The sensor head of a mobile robot stands on a hollow steel post. The post's top needs a seat from which the head can be removed and put back without new calibration.

- All positions are from the post's centre. The post is a box of 127 × 101.6 mm with 4.8 mm walls, and its inside can't be reached once it is built.
- The head's base plate is 6.35 mm thick. It has four 9 mm holes at 84 × 58 mm, the 84 across the post's wider side.
- It also has two 6 mm dowel holes on the wider axis, 42 mm to each side.
- Eight cables pass up through a 48 mm hole in its middle.
- The head weighs about 4 kg, and the robot brakes at up to 2.8 m/s².
- Annual need: 200.

Repeatable seating comes from two 6 mm dowels, 84 mm apart. Even 0.05 mm of play between them turns the head by only 0.03°. Their holes are drilled 5.8 mm and reamed to 6 mm through a jig after the cap is welded on, because welding heat would move them and a reamer only follows the hole it finds. So the laser leaves out these two holes, which the program shows finished.

Nuts can't be held inside a closed post, so the cap is thick enough to be tapped: 12.7 mm S235, laser cut, with four M8 threads. An M8 × 18 screw through the base plate finds 11.6 mm of thread. The braking load, 4 × 2.8 = 11 N, decides nothing.

The outline is 125 × 99.6 mm, 1 mm inside the post on every side, which leaves a ledge for the weld. A 48 mm hole lets the cables through.

CAD program (FreeCAD, mm):

```python
"""Post cap."""

import FreeCAD as App
import Part
from FreeCAD import Vector

T127 = 12.7
SIDES = (-1, 1)
POST_W = 127
POST_D = 101.6
CAP_SCREWS = (84, 58)
CAP_DOWELS = [(-42, 0), (42, 0)]


def grid(w, h, x=0, y=0):
    return [(x + i * w / 2, y + j * h / 2) for i in SIDES for j in SIDES]


def centred(w, h, t, r):
    box = Part.makeBox(w, h, t, Vector(-w / 2, -h / 2, 0))
    corners = [e for e in box.Edges if e.BoundBox.ZLength > t / 2]
    return box.makeFillet(r, corners)


def pierce(plate, t, *patterns):
    """Holes through a plate that lies on z = 0, as (diameter, spots)."""
    holes = [
        Part.makeCylinder(d / 2, t + 1, Vector(x, y, -0.5))
        for d, spots in patterns
        for x, y in spots
    ]
    return plate.cut(holes)


cap = centred(POST_W - 2, POST_D - 2, T127, 9)
result = pierce(cap, T127, (48, [(0, 0)]), (8, grid(*CAP_SCREWS)), (6, CAP_DOWELS))
Part.show(result)
```
